In a bicycle's electric gear shifter, a small motor turns a single-start steel worm, and this wheel takes the motion on at one turn for 44. The worm is right-hand and has module 0.3, a 20° pressure angle, a 4 mm pitch diameter and a lead angle of 4.3°; its axis crosses the wheel's at a right angle, 8.6 mm away. The wheel must stay fixed on a steel shaft with a knurled seat 3.08 mm across and 2.28 mm long. It turns at up to 580 rpm in grease, inside a sealed case with a round pocket of 14.6 mm. When the linkage is knocked, the worm holds the wheel against 107 N mm. 20,000 a year.

Sliding against a steel worm decides the material: brass C260 runs well on steel in grease, where steel on steel would tend to scuff.

A ratio of 44 with a single start means 44 teeth. At module 0.3 the pitch diameter is 13.2 mm, which fits the 8.6 mm centre distance ((13.2 + 4) / 2). The tips reach 13.8 mm, at least 0.3 mm clear of the pocket all round. The teeth are hobbed at the worm's 4.3° lead angle, straight across the face.

The wheel is 2.28 mm thick, the full length of the seat. The knock's 107 N mm puts 16 N on a tooth, about 75 MPa at its root if one tooth takes it all.

The bore is a plain 3.0 mm. The harder knurl stands 0.04 mm over it on each side and bites into the brass, so the joint needs no key.

The part in CadQuery (millimetres):

```python
"""Worm wheel."""

from math import acos, atan2, cos, degrees, pi, radians, sin, tan
import cadquery as cq


def polar(r, angle):
    return r * cos(radians(angle)), r * sin(radians(angle))


MOTOR_AT = (22.1, -4.5, -3.3)
WORM_STAGE = (0.3, 1, 44)
FAST_STAGE = (0.4, 10, 51)
WORM_D = 4
BACKLASH = 0.04
WORM_HELIX = degrees(atan2(WORM_STAGE[0], WORM_D))
MIDDLE_Z = -10.7
MIDDLE_T = 1.9
WHEEL_T = 2.28
FAST_PINION = (FAST_STAGE, MIDDLE_Z - 0.2, MIDDLE_Z + MIDDLE_T + 0.4, 3, MOTOR_AT[2] - WHEEL_T / 2, MOTOR_AT[2] + WHEEL_T / 2)


def gear(module, teeth, shift=0):
    """Involute teeth, one of them pointing along x."""
    pressure, pitch = radians(20), module * teeth / 2
    base, tip, root = pitch * cos(pressure), pitch + module * (1 + shift), pitch - module * (1.25 - shift)
    middle = (max(root, base) + tip) / 2
    involute = lambda a: tan(a) - a
    half = lambda r: degrees((pi / 2 + 2 * shift * tan(pressure) - BACKLASH / module) / teeth + involute(pressure) - involute(acos(min(1, base / r))))
    s = cq.Workplane("XY").moveTo(*polar(root, -half(root)))
    for k in range(teeth):
        a = 360 * k / teeth
        if k:
            s = s.lineTo(*polar(root, a - half(root)))
        s = (
            s.threePointArc(polar(middle, a - half(middle)), polar(tip, a - half(tip)))
            .lineTo(*polar(tip, a + half(tip)))
            .threePointArc(polar(middle, a + half(middle)), polar(root, a + half(root)))
        )
    return s.close()


teeth, twist = gear(WORM_STAGE[0], WORM_STAGE[2]).val(), degrees(WHEEL_T * tan(radians(WORM_HELIX)) / (WORM_STAGE[0] * WORM_STAGE[2]))
ends = [teeth.moved(cq.Location(cq.Vector(0, 0, side * WHEEL_T / 2), cq.Vector(0, 0, 1), side * twist)) for side in (-1, 1)]
bore = cq.Workplane("XY").circle(FAST_PINION[3] / 2).extrude(WHEEL_T, both=True)

result = cq.Workplane(obj=cq.Solid.makeLoft(ends, True)).cut(bore)
```
